- Front edge of a pool cleaner's lid; it latches the lid to the hood and must open with two thumbs.
- Datum, mm: front axle, mid-plane, treads. The lid's pin is at x -352, z 266.
- The lid's main shell ends at x -94.5. It offers two screw bosses at x -104, y ±92, with their undersides at z 273.5.
- The hood's opening ends at x -67.5 and y ±131.5. Two keepers in it, at y ±62 and 18 wide, have their undersides at z 260.2. Two rests have their tops at z 271, from y ±124 outward, at x -99.5 to -84.5.
- The top surface continues the lid's dome, about z 295 at the keepers.
- Thumbs press at about z 275. For them the hood is hollow before the strip, down to z 272, where the keepers end at the top; between the keepers the hollow's floor rises to z 285.
- Springs under the lid push up with 7 N each, two of them, 126 from the pin. They must never open it.
- Sun and pool water; 30,000 a year.

The latch must hold against a steady push yet give way to a thumb. Two hooks hang from the strip and catch under the keepers with square faces, so no upward pull can cam them off. Each barb reaches 1.5 mm under its keeper.

A hook is about 31 mm long down to its barb and 2 mm thick. It widens from 10 mm at the barb to 14 mm at its root. Pressed halfway down, it clears its keeper at about 8 N. The root then sees roughly 8 N × 16 mm over a section modulus of 10 mm³, or 13 MPa, which ASA stands for many openings.

ASA also suits the sunlit top face, and the strip is one injection moulding. Two legs bear on the hood's rests and set the closed height. Their feet, 2.5 mm thick, run back under the lid's bosses for the screws. Between the hooks, a low lip gives the fingers a hold.

The part in FreeCAD (millimetres):

```python
"""Lid strip. The lid's front edge. Its two hooks catch square under the hood, so no pull frees them; a thumb presses each back with 8 N."""

import FreeCAD as App
import Part
from FreeCAD import Vector
from math import atan, degrees, hypot, radians, sqrt, tan

X, Y, Z = Vector(1, 0, 0), Vector(0, 1, 0), Vector(0, 0, 1)
SIDES = (1, -1)  # left, right
WALL = 3.0
THIN = 2.5
GAP = 0.5
RIB_DRAFT, SHUT_DRAFT = 0.6, 3.5  # of ribs, and of edges where the mould's halves shut on each other
ROOT = 0.8
SCREW = dict(clear=4.4)  # thread-forming pan heads, A4
NOSE_R = 560
FLANK_APEX, FLANK_R = (-235, 192, 275), (740, 1500)  # upright, lengthwise
TAIL_APEX, TAIL_R = (-360, 0, 215), 2200
DECK_APEX, DECK_R = (-215, 0, 309), (330, 860, 950)  # behind the apex, before it, across
SEAM_Z, SEAM_SLOPE = 225, 0.1  # the seam under the hood rises toward the back
PANEL_INSET = 2.5
HOOD_ROWS = [(0, 43.5, 0, 0, 30), (13, 42, 2.5, 1, 52), (26, 34, 7, 3, 74), (38, 21, 14, 7, 90), (52, -3, 31, 14, 98), (64, -35, 54, 24, 98), (77, -88, 86, 40, 90)]
LID_FRONT_X, LID_STRIP_X, LID_Y = -68, -94, 131
SCOOP_RAMP = [(-33, 268), (-62, 285)]
HOOK_Y, HOOK_W, HOOK_Z, HOOK_BARB, THUMB_W, LID_REST_Z = 62, 9.5, 260, 1.5, 18, 271


def slope(degrees_):
    return tan(radians(degrees_))


def along_y(corners, y0, y1):
    """A prism from corners (x, z)."""
    points = [Vector(x, y0, z) for x, z in corners]
    return Part.Face(Part.makePolygon(points + points[:1])).extrude(Y * (y1 - y0))


def block(x0, x1, y0, y1, z0, z1):
    return Part.makeBox(x1 - x0, y1 - y0, z1 - z0, Vector(x0, y0, z0))


def tapered(x0, x1, y0, y1, z0, length, draft):
    """A block that widens by draft on all sides as it rises from z0."""
    wires = []
    for s in (0, length):
        g = s * slope(draft)
        points = [Vector(x0 - g, y0 - g, z0 + s), Vector(x1 + g, y0 - g, z0 + s), Vector(x1 + g, y1 + g, z0 + s), Vector(x0 - g, y1 + g, z0 + s)]
        wires.append(Part.makePolygon(points + points[:1]))
    return Part.makeLoft(wires, True, True)


def inside_corners(part, where):
    """The sharp inside edges of part whose middles lie where."""
    found = []
    for edge in part.Edges:
        if edge.Length < 1e-6:
            continue
        at = edge.valueAt(edge.getParameterByLength(edge.Length / 2))
        if not where(at):
            continue
        faces = [f for f in part.Faces if any(e.isSame(edge) for e in f.Edges)]
        if len(faces) != 2:
            continue
        first, second = [f.normalAt(*f.Surface.parameter(at)) for f in faces]
        # beside an inside edge, the way out of one face leads into the material behind the other
        if first.cross(second).Length > 0.3 and part.isInside(at + (first - second) * 0.1, 1e-6, False):
            found.append(edge)
    return found


def deck(inset):
    """All that lies under the deck, inset from its face."""
    r_back, r_x, r_y = DECK_R
    u0, u1, angle, depth = -170, 290, 16, 200
    hub = Vector(*DECK_APEX) - Z * r_y
    tilt = App.Rotation(X, -angle)
    at = lambda u, v: hub + tilt.multVec(Vector(u, 0, r_y + v))
    on = lambda u, r: at(u, -r + sqrt((r - inset) ** 2 - u * u))
    back, apex, front = on(u0, r_back), at(0, -inset), on(u1, r_x)
    low_front, low_back = at(u1, -depth), at(u0, -depth)
    edges = [
        Part.Arc(back, on(u0 / 2, r_back), apex).toShape(),
        Part.Arc(apex, on(u1 / 2, r_x), front).toShape(),
        Part.LineSegment(front, low_front).toShape(),
        Part.LineSegment(low_front, low_back).toShape(),
        Part.LineSegment(low_back, back).toShape(),
    ]
    return Part.Face(Part.Wire(edges)).revolve(hub, X, 2 * angle)


def seam_z(x):
    return SEAM_Z - SEAM_SLOPE * x


def tail_x(y, z):
    return TAIL_APEX[0] + TAIL_R - sqrt(TAIL_R**2 - y * y - (z - TAIL_APEX[2]) ** 2)


def torus_drop(across, along, radii, inset):
    return radii[1] - sqrt((radii[1] - radii[0] + sqrt((radii[0] - inset) ** 2 - across**2)) ** 2 - along**2)


def flank_y(x, z, inset=0.0):
    return FLANK_APEX[1] - torus_drop(z - FLANK_APEX[2], x - FLANK_APEX[0], FLANK_R, inset)


def hood_contour(above, front, side, rear, corner, inset):
    """A level of the hood, parallel to the seam."""
    half = lambda x: flank_y(x, seam_z(x), PANEL_INSET) - side - inset
    stretch = hypot(1, SEAM_SLOPE)
    x0, x1 = front - inset, tail_x(0, seam_z(TAIL_APEX[0])) + rear + inset
    xf, xr = x0 - half(x0 - 30) ** 2 / (2 * NOSE_R), x1 + half(x1) ** 2 / (2 * TAIL_R)
    at = lambda x, y: Vector(x * stretch, y, 0)
    flip = lambda p: Vector(p.x, -p.y, 0)
    reach = lambda centre, toward, r: centre + (toward - centre) * (r / (toward - centre).Length)

    nose = Part.Arc(at(xf, -half(xf)), at(x0, 0), at(xf, half(xf))).toShape().Curve
    flank = Part.Arc(at(xf, half(xf)), at(-170, half(-170)), at(xr, half(xr))).toShape().Curve
    nose_c, nose_r, flank_c, flank_r = nose.Center, nose.Radius, flank.Center, flank.Radius

    # the front corners are rounded, tangent to nose and flank
    r = corner - inset
    a, b = nose_r - r, flank_r - r
    span = (flank_c - nose_c).Length
    way = (flank_c - nose_c) * (1 / span)
    run = (a * a - b * b + span * span) / (2 * span)
    centre = nose_c + way * run + Vector(-way.y, way.x, 0) * sqrt(a * a - run * run)
    p = reach(nose_c, centre, nose_r)
    q = reach(flank_c, centre, flank_r)
    pq = reach(centre, (p + q) * 0.5, r)
    end = at(xr, half(xr))
    q_end = reach(flank_c, (q + end) * 0.5, flank_r)

    arcs = [
        (flip(p), at(x0, 0), p),
        (p, pq, q),
        (q, q_end, end),
        (end, at(x1, 0), flip(end)),
        (flip(end), flip(q_end), flip(q)),
        (flip(q), flip(pq), flip(p)),
    ]
    seam = App.Placement(Vector(0, 0, SEAM_Z + above - inset + GAP / 2), App.Rotation(Y, degrees(atan(SEAM_SLOPE))))
    return Part.Wire([Part.Arc(*[seam.multVec(v) for v in arc]).toShape() for arc in arcs])


def crown(depth):
    """Hood and lid as one solid, depth under their outer face."""
    levels = [hood_contour(*row, 0.8 * depth) for row in HOOD_ROWS]
    lofts = [Part.makeLoft(levels[a:b], True, False, False, 8) for a, b in ((0, 2), (1, 4), (3, None))]
    return lofts[0].multiFuse(lofts[1:]).common(deck(depth))


core = crown(WALL / 2)


def hanging(x0, x1, y0, y1, z0, draft=RIB_DRAFT):
    """A wall that hangs from hood or lid down to z0."""
    return tapered(x0, x1, y0, y1, z0, DECK_APEX[2] + 5 - z0, draft).common(core)


def hook_width(side):
    """A hook widens from its tip to its root."""
    return tapered(LID_FRONT_X - 9, LID_FRONT_X + 9, side * HOOK_Y - HOOK_W / 2, side * HOOK_Y + HOOK_W / 2, HOOK_Z - 6, 50, SHUT_DRAFT)


def leg_width():
    """Of the strip's left leg; it reaches back over the foot."""
    return tapered(LID_STRIP_X - 20, LID_STRIP_X + 5, 80, LID_Y - 2, LID_REST_Z, 40, SHUT_DRAFT)


front, back = LID_FRONT_X, LID_STRIP_X
tip = front + GAP + HOOK_BARB
hook = [(front - 0.1, 300), (front + 0.28, HOOK_Z), (tip, HOOK_Z), (tip, HOOK_Z - 1), (front, HOOK_Z - 5.8), (front - 1.4, HOOK_Z - 5.8), (front - 2.3, 300)]

room = block(back, front, -LID_Y, LID_Y, 200, 350)
room = room.makeFillet(9, [e for e in room.Edges if abs(e.CenterOfMass.z - 275) < 1 and e.CenterOfMass.x > back + 1])
strip = room.common(crown(0)).cut(crown(WALL))

hooks = [hook_width(s).common(along_y(hook, -200, 200)).common(core) for s in SIDES]
lip = hanging(front - 2.2, front - 0.3, THUMB_W / 2 - HOOK_Y + 1, HOOK_Y - THUMB_W / 2 - 1, SCOOP_RAMP[1][1] + 3)  # a lip for the fingers
lean = along_y([(back + 0.05, 305), (back - 0.3, LID_REST_Z), (back + 1.9, LID_REST_Z), (back + 2.3, 305)], 0, 200)
leg = leg_width().common(lean).common(core)
leg = leg.fuse(block(back - 17, back + 1, 82, 102, LID_REST_Z, LID_REST_Z + THIN)).removeSplitter()
legs = [leg, leg.mirror(Vector(0, 0, 0), Y)]

strip = strip.multiFuse(hooks + [lip] + legs).removeSplitter().Solids[0]
strip = strip.makeFillet(ROOT, inside_corners(strip, lambda at: back + 2 < at.x < front - 2))
for s in SIDES:
    strip = strip.cut(Part.makeCylinder(SCREW["clear"] / 2, THIN + 2, Vector(LID_STRIP_X - 10, s * 92, LID_REST_Z - 1)))

result = strip.removeSplitter()
Part.show(result)
```
